Four posts carry an actuator's force past its servo motor, between two end plates that stand 268 mm apart. Each post sits on a diagonal of the square cage. An M12 bolt enters each end at 101 mm from the cage's axis, tightened to 30 kN, and a 6 mm dowel beside it, 13.5 mm off the diagonal, locates the post. Seen from outside each end, the dowel lies counterclockwise of the bolt, so a post's two dowels are on opposite sides. The motor's body reaches 74 mm along the diagonal. At the upper end its flange reaches 92 mm, and with its screw heads it is 17 mm long. Sheet covers lie on two faces at 91 mm from the axis, held by M4 screws 55 mm from each cover's middle and 9 mm from the post's ends. One more M4 screw, 48 mm to the left of the inner cover's middle, seen from outside with the upper end up, and 40 mm from that end, earths that cover to one post; all four posts have its hole, so that they stay alike. A post carries 4 kN in use, 18 kN of push or 13 kN of pull at a runaway stop, and a quarter of the motor's 55 N m. 480 a year are needed.

At 480 a year, one solid profile with two faces at 45 degrees for the covers is worth an extrusion die. I use 6063-T6, sawn, milled to 268 mm and powder coated. End faces, windows and holes are masked: powder there would creep under the 30 kN and slacken the bolts, and it would cut the inner cover's path to earth.

The profile is 72 mm wide and starts 85 mm from the axis, 11 mm clear of the motor's body. Only the flange needs more room, so the upper end has a rebate 17.5 mm long and 7.5 mm deep, which clears flange and screw heads by 0.5 mm.

Threads in this aluminium are a poor match for 30 kN. I mill a window near each end for a steel nut block instead, leaving 20 mm of post for the bolt to clamp. The dowel holes are reamed to 5.98 mm, to hold their pins tight.

Between the ends the outer corner is milled back to a waist. About 900 mm² remains there, so 18 kN gives 20 MPa on average, with some bending on top. The M4 threads for the covers are 8 mm deep.

The model, in CadQuery:

```python
"""Cage post. An extrusion along x, with its middle at x = 0 and its upper end at +x; z points out of the cage's corner, from the post's inner face, 85 mm from the cage's axis."""

import math
import cadquery as cq

PITCH = {3: 0.5, 4: 0.7, 5: 0.8, 6: 1, 8: 1.25, 10: 1.5, 12: 1.75}  # ISO coarse
CLEAR = {3: 3.4, 4: 4.5, 6: 6.6, 8: 9, 10: 11, 12: 13.5}  # ISO 273 medium
CAGE_W = 186
CAGE_CUT = 26
CAGE_L = 268
POST_BOLT_R = 101
POST_DOWEL_SET = 9
POST_DOWEL_Y = 13.5
POST_DOWEL_TIGHT = 5.98
POST_DOWEL_MOUTH = 7
COVER_T = 2
COVER_END = 48
COVER_SCREW_X, COVER_SCREW_END, COVER_TAP = 55, 9, 8
BOND_SCREW = (-48, 94)  # a bright screw earths the inner cover to a post
COVER_SCREWS = [(a * COVER_SCREW_X, b * (CAGE_L / 2 - COVER_SCREW_END)) for a in (-1, 1) for b in (-1, 1)]
POST_IN, POST_WAIST, POST_W = 85, 98, 72  # along the cage's diagonal, and across it
POST_OUT = (CAGE_W - CAGE_CUT) / math.sqrt(2)
POST_APEX = (CAGE_W / 2 - COVER_T) * math.sqrt(2)  # where the two faces under the covers would meet
POST_H = POST_OUT - POST_IN
POST_SECTION = [(-POST_W / 2, 0), (POST_W / 2, 0), (POST_W / 2, POST_APEX - POST_W / 2 - POST_IN), (POST_APEX - POST_OUT, POST_H),
                (POST_OUT - POST_APEX, POST_H), (-POST_W / 2, POST_APEX - POST_W / 2 - POST_IN)]
POST_REBATE = (17.5, 7.5)  # long and deep, for the motor's flange and its screws
NUT_BLOCK_W, NUT_BLOCK_T, NUT_BLOCK_L, NUT_BLOCK_CORNER, NUT_BLOCK_END, WINDOW_PLAY = 28, 25, 24, 4.5, 20, 0.3
WINDOW_X = CAGE_L / 2 - NUT_BLOCK_END - (NUT_BLOCK_T + WINDOW_PLAY) / 2


def tapped(d, depth, pitch=None):
    """A blind tapped hole below z = 0, with its core drilled three pitches deeper."""
    pitch = pitch or PITCH[d]
    return (
        cq.Workplane("XY")
        .circle(d / 2)
        .extrude(-depth)
        .faces("<Z")
        .workplane()
        .circle(round(d - pitch + 0.01, 1) / 2)
        .extrude(3 * pitch)
    )


POST_TAPS = [
    cq.Location((along, 0, -POST_IN), (1, 0, 0), -math.copysign(45, across)) * cq.Location((0, -across, CAGE_W / 2 - COVER_T))
    for across, along in (*COVER_SCREWS, BOND_SCREW)
]

end, deep = CAGE_L / 2 - COVER_END, POST_OUT - POST_WAIST
post = cq.Workplane("YZ").polyline(POST_SECTION).close().extrude(CAGE_L / 2, both=True)

waist = (
    cq.Workplane("XZ")
    .polyline([(-end, POST_H), (deep - end, POST_H - deep), (end - deep, POST_H - deep), (end, POST_H)])
    .close()
    .extrude(POST_W, both=True)
)
post = post.cut(waist)

# windows for the nut blocks
windows = (
    cq.Workplane("XY", origin=(0, 0, POST_H))
    .rarray(2 * WINDOW_X, 1, 2, 1)
    .rect(NUT_BLOCK_T + WINDOW_PLAY, NUT_BLOCK_W + WINDOW_PLAY)
    .extrude(-NUT_BLOCK_L - WINDOW_PLAY)
    .edges("|Z")
    .fillet(NUT_BLOCK_CORNER)
)
post = post.cut(windows)

for side in ("<X", ">X"):
    post = (
        post.faces(side)
        .workplane(origin=(0, 0, POST_BOLT_R - POST_IN))
        .hole(CLEAR[12], NUT_BLOCK_END + 5)
        .faces(side)
        .workplane(origin=(0, 0, POST_BOLT_R - POST_IN))
        .center(-POST_DOWEL_Y, 0)
        .cskHole(POST_DOWEL_TIGHT, POST_DOWEL_MOUTH, 90, POST_DOWEL_SET + 1)
    )

rebate = cq.Workplane("XY", origin=(CAGE_L / 2, 0, 0)).box(
    2 * POST_REBATE[0], POST_W, POST_REBATE[1], centered=(True, True, False)
)
post = post.cut(rebate)

for tap in POST_TAPS:
    post = post.cut(cq.Workplane(obj=tapped(4, COVER_TAP).val().moved(tap)))

result = post
```
